- Carries the turning key of a hand-worked pod opener, both radially and endways. It swings 86° a few times a day.
- Datum: key axis and underside of the deck.
- Deck: Ø35.5 mm well, its lower mouth chamfered 0.5 mm; four M3 threads on a 24 mm radius, 90° apart.
- Key: Ø24.9 mm journal. The Ø35 mm head's thrust face runs 6.8 mm above the datum.
- A lever clamped to the key turns with its flat top 3.15 mm below the datum. End play between head and lever: 0.08 to 0.22 mm.
- Inside corners on the key have a 0.4 mm radius.
- Other parts under the deck begin 39 mm from the axis.
- Loads: 36 N downwards as it swings, 30 N sideways, and 5.3 N m of tilt when a hand rests on the lever.
- No grease; clean room. It is the wear part, so it must come out from below. 150 a year.

Running dry against steel and being replaceable point to a separate acetal piece, turned from rod. Ball bearings normally come greased.

The 25 mm bore gives the journal 0.1 mm of play. The total length is 9.8 mm against 9.95 mm between head and lever, so end play is 0.15 mm and depends on two turned lengths. Bore, sleeve and upper thrust face come from one chucking, which keeps them square.

The 35.4 mm sleeve centres the bush in the well. A 60 mm flange, 3 mm thick, carries the screws and also backs the lever when a hand tilts it: 5,300 / 47 = 113 N at the edges. The screw heads lie 0.25 mm under the flange's face, clear of the lever. Chamfers of 0.5 mm at the bore's upper end clear the key's corner radius. Mean pressure on the upper face as it swings is only 36 / 398 = 0.09 MPa.

The part in FreeCAD (millimetres):

```python
"""Bush. z = 0 is the flange's lower face, 3 mm below the deck's underside; the sleeve points up."""

import math

import FreeCAD as App
import Part
from FreeCAD import Vector

DECK_T = 15
CHAMFER, ROOT_R = 0.5, 0.4  # broken edges, which clear the radius in turned corners
CLEAR = {3: 3.4, 4: 4.5, 5: 5.5}  # screw clearance holes, ISO 273
CSK_HEAD, CSK_SUNK = 2.24, 0.25  # ISO 10642: head over thread diameter, and how far it lies under the face
HUB_D = 35
HUB_SINK = 0.2
HUB_GAP = 0.25
HUB_T = 8
BEARING_D = 25
WELL_D = HUB_D + 2 * HUB_GAP
BUSH_D, FLANGE_D, FLANGE_T = WELL_D - 0.1, 60, 3
BUSH_THREAD, BUSH_SCREW_RADIUS = 3, 24
LEG_H = 13
PAD_T = 4
PAD_SINK = 2
Z_UNDER = LEG_H + PAD_T - PAD_SINK
Z_SEAT = Z_UNDER + DECK_T
Z_HUB = Z_SEAT - HUB_SINK
Z_BUSH = Z_UNDER - FLANGE_T
BUSH_L = Z_HUB - HUB_T - Z_BUSH


def polar(radius, angle):
    """The point at a radius and angle from the key's axis."""
    a = math.radians(angle)
    return Vector(radius * math.cos(a), radius * math.sin(a), 0)


BUSH_SCREWS = [polar(BUSH_SCREW_RADIUS, angle) for angle in range(45, 360, 90)]


def circle(shape, d, z):
    """The round edge of that diameter at that height."""
    return [
        e
        for e in shape.Edges
        if isinstance(e.Curve, Part.Circle)
        and abs(2 * e.Curve.Radius - d) + abs(e.Curve.Center.z - z) < 0.001
    ]


def countersink_d(thread):
    return CSK_HEAD * thread + 2 * CSK_SUNK


def countersunk_holes(shape, places, thread):
    """Screw holes from the face at z = 0."""
    head_r = countersink_d(thread) / 2
    for at in places:
        shape = shape.cut(Part.makeCylinder(CLEAR[thread] / 2, BUSH_L, at))
        shape = shape.cut(Part.makeCone(head_r, 0, head_r, at))  # 90 degrees
    return shape


bush = Part.makeCylinder(FLANGE_D / 2, FLANGE_T)
bush = bush.makeChamfer(CHAMFER, circle(bush, FLANGE_D, 0))
bush = bush.fuse(Part.makeCylinder(BUSH_D / 2, BUSH_L)).removeSplitter()
bush = bush.makeFillet(ROOT_R, circle(bush, BUSH_D, FLANGE_T))
bush = bush.cut(Part.makeCylinder(BEARING_D / 2, BUSH_L))
bush = bush.makeChamfer(CHAMFER, circle(bush, BUSH_D, BUSH_L) + circle(bush, BEARING_D, BUSH_L))
bush = countersunk_holes(bush, BUSH_SCREWS, BUSH_THREAD)

result = bush
Part.show(result)
```
